A drone's landing leg is swung by a nut on a lead screw. This part closes the far end of that drive: it carries the screw's end and stops the nut when the leg is down. Heights are from the screw's axis, depths from the stop face.

1. Screw journal 5 mm, from the stop face to 4.1 deep, in a ball bearing 13 mm across and 4 wide.
2. A 5 mm guide rod, 15 below the axis, is held fast here.
3. Side plates stand 46 mm apart, with 3.4 mm holes 13 and 21 below, at a depth of 4.
4. Two lever arms swing past beside the screw, above 7 below its axis; their inner faces are 20.6 apart.
5. The nut's face is 20 wide and 13 high, centred on the screw, with a rib 10 wide from 17 above to 20 below. In a drifting landing it pushes on the stop face with 0.8 kN. The bearing must not take this.
6. Room: 20 above, 30 below, 12 deep.

200 a year, used outdoors in the dry.

The swinging arms give the shape. Below them the block spans the full 46 mm between the side plates. Above, it narrows to 18.6 mm and passes between the arms with 1 mm to spare on each side. The inner corners have a 3.2 mm radius for the cutter, which still clears the arms by 0.4 mm.

It is 8 mm thick, milled from 6061. The bearing's seat is 4.2 mm deep, with an 11 mm hole behind it that leaves a shoulder for the outer ring. Seat and rod hole are made in one set-up, so screw and rod stay parallel. The rod is a press fit.

The nut lands on solid metal round the bearing. In a seat only 4 mm deep the bearing would be flush with the stop face, and the nut would press on it too. The seat is 0.2 mm deeper than the bearing is wide, so that the bearing stands back and takes none of the push. Raising the leg draws the screw towards this block, and its shoulder, which ends at the stop face, would have 0.2 mm to slide before it met the bearing. The screw's designer is asked to move the whole journal 0.2 mm deeper, so that the shoulder meets the inner ring. Four M3 screws pass the push to the side plates. It acts 21 mm above the lower pair, and the pairs are 8 mm apart, so each upper screw takes 800 x 21 / 8 / 2 = 1.05 kN, about 210 MPa in shear. Hardened screws bear that.

CAD program (build123d, mm):

```python
"""End block. The nut's stop with the leg down: it takes a load that would push the leg inward.

The stop face is x = 0, and depth runs along +x. The screw's axis lies at y = 0, z = -59.
"""

from build123d import *

RING_FIT = 0.01
PIN_FIT = 0.02
PITCH = {2: 0.4, 2.5: 0.45, 3: 0.5, 4: 0.7, 6: 0.75, 6.35: 0.706, 8: 1.25, 12: 1}
PIVOT = (364, -91)
CHEEK_Y = 23
SCREW_RISE = 32
CAM_Y = 10.3
END_BLOCK_T, END_BLOCK_Z = 8, (-49, -67.5, -84.5)
END_BLOCK_SCREWS = (-72, -80)
GUIDE_DROP = 15
GUIDE_D = 5
LEAD_SEAT = 13 - RING_FIT
LEAD_RING = 4
RING_BACK = 0.2  # the bearing stands back from the stop face, so that the nut can't press on it
SCREW_Z = PIVOT[1] + SCREW_RISE
RIGHT = Rot(0, 90, 0)
LEFT = Rot(0, -90, 0)
BACK = Rot(-90, 0, 0)
FRONT = Rot(90, 0, 0)
HIGH = (Align.CENTER, Align.CENTER, Align.MAX)


def drill(d, depth, *places):
    """Holes from each place down its -z."""
    with Locations(*places):
        Cylinder(d / 2, depth, align=HIGH, mode=Mode.SUBTRACT)


def tap(d, depth, *places):
    """Blind threads, drilled three pitches deeper."""
    drill(d, depth, *places)
    drill(d - PITCH[d], depth + 3 * PITCH[d], *places)


def lead_in(d, size, *places):
    with Locations(*places):
        Cone(d / 2, d / 2 + size, size, align=HIGH, mode=Mode.SUBTRACT)


def side_places(x, heights):
    return [Pos(x, i * CHEEK_Y, z) * way for z in heights for i, way in ((1, BACK), (-1, FRONT))]


with BuildPart() as block:
    with BuildSketch(Plane.YZ) as face:
        with Locations((0, END_BLOCK_Z[2])):
            Rectangle(2 * CHEEK_Y, END_BLOCK_Z[1] - END_BLOCK_Z[2], align=(Align.CENTER, Align.MIN))
            Rectangle(2 * CAM_Y - 2, END_BLOCK_Z[0] - END_BLOCK_Z[2], align=(Align.CENTER, Align.MIN))  # passes between the cam's arms
        fillet([v for v in face.vertices() if abs(v.X) < CAM_Y], 3.2)
    extrude(amount=END_BLOCK_T)
    drill(LEAD_SEAT, LEAD_RING + RING_BACK, Pos(0, 0, SCREW_Z) * LEFT)
    lead_in(LEAD_SEAT, 0.4, Pos(0, 0, SCREW_Z) * LEFT)
    drill(11, END_BLOCK_T, Pos(END_BLOCK_T, 0, SCREW_Z) * RIGHT)
    drill(GUIDE_D - PIN_FIT, END_BLOCK_T, Pos(END_BLOCK_T, 0, SCREW_Z - GUIDE_DROP) * RIGHT)
    tap(3, 8, *side_places(END_BLOCK_T / 2, END_BLOCK_SCREWS))

result = block.part
```
